- Carries the outer bearing and the shaft seal of a sewer crawler's axle in the hull's side plate. 360 a year.
- Datum: the plate's inner face, outward positive.
- Plate: 25 mm bore from 0 to 3, then a 32 mm recess to the outer face at 6. At the axles with a retainer, two 2.5 mm dowels stand 2.5 mm proud of the inner face, 18.3 mm either side of the axis.
- Axle: 12 mm journal, with a shoulder at -2 that meets the bearing. Bearing 12 x 18 x 4; seal 12 x 18 x 3.
- At some axles a retainer with an M24 x 1 internal thread, from 4.3 to 10.3, screws on. It pulls outward with up to 1.3 kN, and its tightening torque must not turn the carrier.
- Room: the nearest gear's face at -2.2; 21.2 mm radius inside the hull; 25 mm diameter beyond 3.3, up to 9.3.
- Sewage outside at 10 m depth, air at 0.7 bar inside.

The retainer pulls outward, so the carrier goes in from inside the hull and bears on a flange, 41 mm across and 2 mm thick. At 1.3 kN the flange shears over about 157 mm² at the plate's bore, which is 8 MPa.

It is a round piece with concentric seats, so I turn it from brass bar. The body is 25.03 mm for a press fit in the plate, with an O-ring groove 1.6 mm wide. A male M24 x 1 thread follows, ending at 8 mm, behind a relief for the threading tool.

The bearing seats from the inner end and the seal from the outer end, each in a 17.99 mm bore. A land between them gives both a stop.

Two notches, 2.6 mm wide and open to the flange's rim, take the dowels and bear the tightening torque. Being open, they leave the pressed body alone to centre the carrier.

The part in OpenSCAD (millimetres):

```openscad
// Seal carrier. Its axis is Z, outward positive; the plate's inner face, the datum, lies at z = 24.

$fn = 180;

GROOVE_W = 1.6;
GROOVE_DEPTH = 0.95;
LEAD_IN = 0.3;
PRESS = 0.03;
DOWEL_SLOT_ROOM = 0.3;
BEARING = [12, 18, 5 - 1];  // 6701: bore, outside, width
SEAT_D = BEARING[1] - 0.01;  // N7
SEAL = [12, 18, 3];  // axle: bore, outside, width
BODY_OUT = 24;
RECESS_FLOOR = 27;
CARRIER_D = 25;
CARRIER_OUT = [22, 32];
CARRIER_THREAD = 24;
CARRIER_GROOVE = 24.6;
CARRIER_FLANGE_D = 41;
CARRIER_DOWEL_R = 18.3;
CARRIER_NOTCH_W = 2.6;

inner = CARRIER_OUT[0];
outer = CARRIER_OUT[1];
seat = SEAT_D / 2;
body = (CARRIER_D + PRESS) / 2;
thread = CARRIER_THREAD / 2;
bearing_end = inner + BEARING[2];
seal_floor = outer - SEAL[2] - 0.5;
eps = 0.01;

function xy(p) = [p[0], p[1]];

// The point at a distance from one corner towards another.
function towards(from, to, distance) =
    xy(from) + distance * (xy(to) - xy(from)) / norm(xy(to) - xy(from));

// The half section of a turned piece from corners (r, z); a third number chamfers that corner.
module half_section(corners) {
    n = len(corners);
    polygon([
        for (i = [0 : n - 1])
            let (corner = corners[i], before = corners[(i + n - 1) % n], after = corners[(i + 1) % n])
            each len(corner) > 2
                ? [towards(corner, before, corner[2]), towards(corner, after, corner[2])]
                : [corner]
    ]);
}

// The corners of an O-ring's groove in a shaft, from z up.
function ring_groove(radius, z) =
    let (root = radius - GROOVE_DEPTH + 0.03)
    [[radius, z], [root, z], [root, z + GROOVE_W], [radius, z + GROOVE_W]];

module slot(a, b, width) {
    hull()
        for (p = [a, b])
            translate(p) circle(d = width);
}

difference() {
    rotate_extrude()
        half_section([
            [seat, inner, LEAD_IN],
            [CARRIER_FLANGE_D / 2, inner, LEAD_IN],
            [CARRIER_FLANGE_D / 2, BODY_OUT],
            [body, BODY_OUT],
            each ring_groove(body, CARRIER_GROOVE),
            [body, RECESS_FLOOR, 0.2],
            [thread - 0.7, RECESS_FLOOR],
            [thread - 0.7, RECESS_FLOOR + 1.6],
            [thread, RECESS_FLOOR + 1.6],
            [thread, outer, 0.6],
            [seat, outer, LEAD_IN],
            [seat, seal_floor],
            [seat - 1.2, seal_floor],
            [seat - 1.2, bearing_end],
            [seat, bearing_end]
        ]);

    for (side = [-1, 1])
        translate([0, 0, inner - eps])
            linear_extrude(BODY_OUT - inner + 2 * eps)
                slot([0, side * (CARRIER_DOWEL_R - DOWEL_SLOT_ROOM)], [0, side * CARRIER_FLANGE_D / 2], CARRIER_NOTCH_W);
}
```
